- The pipe connection in the side wall of an air receiver; one serves as inlet, one as outlet.
- Pipe side: ISO 228 G1 1/2 male fittings, tightened to about 150 Nm. Clear bore at least 40 mm.
- Vessel side: an upright cylinder of 225 mm outside and 221 mm inside radius, with a hole 63.6 mm high and 64.2 mm wide. The socket's axis is level and points at the vessel's axis.
- The mouth may stand up to 40 mm outside the wall.
- 11 bar pushes a closed fitting outward with 2 kN; the test pressure is 16.5 bar.
- Oily water runs down the inside wall, so no crevice may open to it.
- It must find its own depth in the hole before it is fixed.
- 3,000 a year.

A crevice-free joint means welding from both sides, so the socket is weldable P355 and passes right through the wall. Its 63 mm spigot is 12 mm long. It stands 8 mm proud inside at top and bottom and 5.7 mm at the sides, where the wall curves towards it. That is room for a fillet all round.

A 66 mm hub overlaps the hole by 1.2 mm at top and bottom. It stops the socket at the right depth, with the mouth 20 mm out. From the hub a short cone leads to a 57 mm neck, which leaves 4.6 mm of wall outside the thread.

The thread runs through all 32 mm, so a tap can pass, and clears 44.8 mm inside. The part is turned from heavy seamless tube, because most of a solid bar would become chips. Chamfers of 0.5 mm at the mouth help the fitting to start.

The model, in CadQuery:

```python
"""Side socket."""

import cadquery as cq

SIDE = {"thread": 47.8, "pitch": 2.309, "d": 57, "length": 32,
        "spigot": 63, "inset": 12, "bevel": 0.5}  # G1 1/2 inlet and outlet; room for a fillet inside the shell
CHAMFER = 0.5
HUB_D, HUB_LAND, HUB_RISE = 66, 4, 5  # the side sockets flare to a hub that seats on the shell
PORT_STAND = SIDE["length"] - SIDE["inset"]


def socket(size):
    """A half coupling, still without its hub, threaded right through; its mouth is z = 0, and z, level in use, points out of the vessel."""
    stand = size["length"] - size["inset"]
    spigot = (
        cq.Workplane("XY", origin=(0, 0, -stand))
        .circle(size["spigot"] / 2)
        .extrude(-size["inset"])
        .faces("<Z").edges().chamfer(size["bevel"])
    )
    return (
        cq.Workplane("XY")
        .circle(size["d"] / 2)
        .extrude(-stand)
        .union(spigot)
        .faces(">Z").workplane(origin=(0, 0, 0))
        .hole(size["thread"])
        .faces(">Z").edges().chamfer(CHAMFER)
    )


coupling = socket(SIDE)
neck, hub = SIDE["d"] / 2, HUB_D / 2
flare = (
    cq.Workplane("XZ", origin=(0, 0, -PORT_STAND))
    .polyline([(neck, 0), (hub, 0), (hub, HUB_LAND), (neck, HUB_LAND + HUB_RISE)])
    .close()
    .revolve(360, (0, 0, 0), (0, 1, 0))
)
boss = coupling.union(flare)

result = boss
```
